Four arms of a quadcopter meet at its middle, their roots held between two plates. This part is the lower one. Yearly need: 3,000.

Measured in mm from the craft's centre, x forward:

- M3 button screws enter from below at (±34.6, ±9.3) and (±26.2, ±18.3), each pulling 2,000 N.
- Four more M3 screws, on a 30.5 square, have their 5.7 mm heads above this part, under the deck. They must be driven and replaced with the frame closed.
- An M3 pattern on a 20 square is wanted for accessories.
- The arms lie at 55° to x, on axes through (±22.5, 0). Full thrust pushes each root's inner end down with about 310 N, and the roots reach in to x = ±12.5.
- It faces the ground, in wet grass and grit.

Root ends push this plate down while eight screws hold it up, so it has to cover all four roots and join them. I make it one piece, 78.6 mm long and about 47 mm wide, drilled and routed from 3 mm sheet. Carbon-epoxy is the flight material. The listed phenolic laminate serves for fit samples, which must not fly.

The eight root holes are 3.2 mm. Over the hidden screws I put 6 mm holes: a 5.7 mm head passes through, so a screw can be changed without opening the frame. Each of these holes leaves only about 1.6 mm of sheet to the long edge, the thinnest land on the plate.

The 20 mm square has 3.2 mm holes. The plate is the same front to rear and left to right, so it can't be fitted the wrong way round.

CAD program (CadQuery, mm):

```python
"""Bottom plate."""

import cadquery as cq

CLAMP_T = 3  # bottom and middle plate
M3_HOLE = 3.2
INNER_POST = (34.6, 9.3)
OUTER_ROOT = (26.2, 18.3)
BOARD_SQUARE, SMALL_SQUARE = 30.5, 20  # standard flight controller and video transmitter squares
HEAD_HOLE = 6
WAIST_EDGE = [(29, 24.2, 6), (18, 20, 6), (12.5, 19.7, 3), (10, 17, 1.5)]
BOTTOM_END = [(36.3, 2, 3), (39.3, 6.5, 3), (39.3, 19.6, 1.5)]


def pair(x, y):
    return [(x, y), (x, -y)]


def four(x, y):
    return pair(x, y) + pair(-x, y)


def mirrored_y(corners):
    """The -y side of an edge, in the order that carries it on."""
    return [(x, -y, r) for x, y, r in reversed(corners) if y]


def mirrored_x(corners):
    return [(-x, y, r) for x, y, r in reversed(corners) if x]


def outline(corners, thickness):
    """The plate inside corners (x, y, radius), which run anticlockwise."""
    body = cq.Workplane("XY").polyline([(x, y) for x, y, _ in corners]).close().extrude(thickness)
    for x, y, radius in corners:
        if radius:
            body = body.edges(cq.selectors.NearestToPointSelector((x, y, thickness / 2))).fillet(radius)
    return body


def symmetric(corners, thickness):
    return outline(corners + mirrored_y(corners), thickness)


BOARD_SCREWS = four(BOARD_SQUARE / 2, BOARD_SQUARE / 2)

quarter = BOTTOM_END + WAIST_EDGE
plate = (
    symmetric(quarter + mirrored_x(quarter), CLAMP_T)
    .faces(">Z")
    .workplane(origin=(0, 0, 0))
    .pushPoints(four(*INNER_POST) + four(*OUTER_ROOT) + four(SMALL_SQUARE / 2, SMALL_SQUARE / 2))
    .hole(M3_HOLE)
    .faces(">Z")
    .workplane(origin=(0, 0, 0))
    .pushPoints(BOARD_SCREWS)  # the board screws are driven and changed through these
    .hole(HEAD_HOLE)
)

result = plate
```
